We need a carrier for battery and electronics in a walking robot's torso. x runs sideways from the middle, y rearward, z up from the ground; millimetres.

- Battery: 3.2 kg, 204 x 78 x 150, standing on z 701.9, y −62 to 16. Its front is strapped elsewhere. Allow 3 g.
- Side plates: inner faces x ±110, M4 screws at y 42, z 730 and 850.
- Mounted on a rear face at y 21.9:
  - power board, M3, x ±70.5, z 762.5/843.5
  - motion board, M3, x −80.5/−33.5, z 886.5/949.5
  - computer, M4, x −17/79, z 914
  - contactor, M4, x 35/83, z 731
  - four posts, M4, x −66/16, z 712/750
- Brake resistor in front: M4, x −79/−35, z 925.
- Three 14 mm cable bushes: x −36/−56/−76, z 865.

Both boards' front faces lie at y 28. The plate above starts at z 976. Make 20 a year.

Everything hangs on one upright wall and one floor, so a single sheet does it: 5052, 1.9 thick, laser cut and bent three times. At 20 a year it needs no tooling, and 5052 takes the 2 mm inside radius.

The floor folds forward under the battery. The wall's sides fold back into flanges against the side plates, with clinched M4 nuts, since nobody can hold a nut there. The flanges start at z 712, 12 above the floor's underside, so the bends never meet at a corner.

Two windows lighten the floor and leave 56 mm of width between and beside them. At 3 g the battery weighs 94 N, with its middle 27 mm ahead of the windows' rear edge. That gives 94 × 27 / (56 × 1.9² / 6) = 75 MPa even without the front straps; 5052-H32 yields near 190.

Two more windows open the wall in front of the computer. The boards stand on clinched standoffs in 4.2 holes.

The model, in CadQuery:

```python
"""Tray. One sheet: a wall for the electronics, a floor for the battery, and a flange to each side plate."""

import cadquery as cq

CLEAR = {2: 2.2, 2.5: 2.9, 3: 3.4, 4: 4.5, 5: 5.5, 6: 6.6, 8: 9}
FRAME_X, FRAME_Y = 110, 62  # inner face and half depth of the side plates
TRAY_T, TRAY_R, TRAY_Y, TRAY_Z, TRAY_TOP, TRAY_LIP = 1.9, 2, 20, 700, 962, 56
TRAY_SIDES = (TRAY_Z + 12, 870)  # the side flanges run between these levels
TRAY_HALF, TRAY_FRONT = 94, 4 - FRAME_Y  # half the width of wall and floor, and the floor's edge
CLINCH_HOLE, STANDOFF_HOLE = 5.4, 4.2  # for self-clinching M4 nuts and M3 standoffs
TRAY_SCREWS = [(42, 730), (42, 850)]
TRAY_WINDOWS = [(-14, 78, 868, 900), (42, 82, 926, 952)]  # in the wall, above the battery
PANEL_Z = 731
PANEL_POSTS = [(x, PANEL_Z + z) for x in (-66, 16) for z in (-19, 19)]
COMPUTER, COMPUTER_AT = (112, 112, 50), (31, 914)  # sizes, and x and z on the tray's back
CONTACTOR, CONTACTOR_AT = (64, 38, 42), (59, PANEL_Z)
RESISTOR = (60, 28, 16)
RESISTOR_AT = (-57, 925)
POWER_BOARD, POWER_AT = (150, 90), (0, 803)
MOTION_BOARD, MOTION_AT = (72, 56), (-57, 918)
TRAY_CABLE_HOLES = [(x, 865) for x in (-36, -56, -76)]
GROMMET_D = 14
BOARD_EDGE = 4.5


def window(left, right, low, high, corner):
    return (
        cq.Sketch()
        .push([((left + right) / 2, (low + high) / 2)])
        .rect(right - left, high - low)
        .reset()
        .vertices()
        .fillet(corner)
    )


def board_holes(width, height, at):
    u, v = width / 2 - BOARD_EDGE, height / 2 - BOARD_EDGE
    return [(at[0] + i * u, at[1] + j * v) for i in (-1, 1) for j in (-1, 1)]


def unit_holes(size, at):
    """The two tapped holes under a bought unit."""
    return [(at[0] + side * (size[0] / 2 - 8), at[1]) for side in (-1, 1)]


outer, back = TRAY_R + TRAY_T, TRAY_Y + TRAY_T

# the motion board stands on end
STANDOFFS = board_holes(*POWER_BOARD, POWER_AT) + board_holes(MOTION_BOARD[1], MOTION_BOARD[0], MOTION_AT)
UNIT_SCREWS = [
    *unit_holes(COMPUTER, COMPUTER_AT),
    *unit_holes(CONTACTOR, CONTACTOR_AT),
    *unit_holes(RESISTOR, RESISTOR_AT),
]


def wall_plane():
    """Workplane on the back of the wall: x is x, y is z; it faces forward."""
    return cq.Workplane("XZ", origin=(0, back, 0))


def wall_holes(points, diameter):
    return wall_plane().pushPoints(points).circle(diameter / 2).extrude(TRAY_T)


# wall and floor
tray = (
    cq.Workplane("YZ")
    .moveTo(TRAY_FRONT, TRAY_Z)
    .lineTo(back - outer, TRAY_Z)
    .tangentArcPoint((back, TRAY_Z + outer), relative=False)
    .lineTo(back, TRAY_TOP)
    .lineTo(TRAY_Y, TRAY_TOP)
    .lineTo(TRAY_Y, TRAY_Z + outer)
    .tangentArcPoint((TRAY_Y - TRAY_R, TRAY_Z + TRAY_T), relative=False)
    .lineTo(TRAY_FRONT, TRAY_Z + TRAY_T)
    .close()
    .extrude(TRAY_HALF, both=True)
)

# side flanges
flanges = (
    cq.Workplane("XY", origin=(0, 0, TRAY_SIDES[0]))
    .moveTo(0, TRAY_Y)
    .lineTo(FRAME_X - outer, TRAY_Y)
    .tangentArcPoint((FRAME_X, TRAY_Y + outer), relative=False)
    .lineTo(FRAME_X, TRAY_LIP)
    .lineTo(FRAME_X - TRAY_T, TRAY_LIP)
    .lineTo(FRAME_X - TRAY_T, TRAY_Y + outer)
    .tangentArcPoint((FRAME_X - outer, back), relative=False)
    .lineTo(0, back)
    .close()
    .extrude(TRAY_SIDES[1] - TRAY_SIDES[0])
    .mirror("YZ", union=True)
)
tray = tray.union(flanges)

# windows in the floor and the wall
floor_windows = [window(left, right, TRAY_FRONT + 14, TRAY_Y - 16, 10) for left, right in ((10, 76), (-76, -10))]
tray = tray.cut(cq.Workplane("XY", origin=(0, 0, TRAY_Z)).placeSketch(*floor_windows).extrude(TRAY_T))
tray = tray.cut(wall_plane().placeSketch(*(window(*edges, 8) for edges in TRAY_WINDOWS)).extrude(TRAY_T))

# holes in the wall
tray = (
    tray.cut(wall_holes(STANDOFFS, STANDOFF_HOLE))
    .cut(wall_holes(UNIT_SCREWS + PANEL_POSTS, CLEAR[4]))
    .cut(wall_holes(TRAY_CABLE_HOLES, GROMMET_D))
)

# clinch nuts in both side flanges
tray = tray.cut(
    cq.Workplane("YZ").pushPoints(TRAY_SCREWS).circle(CLINCH_HOLE / 2).extrude(FRAME_X + 1, both=True)
)

result = tray
```
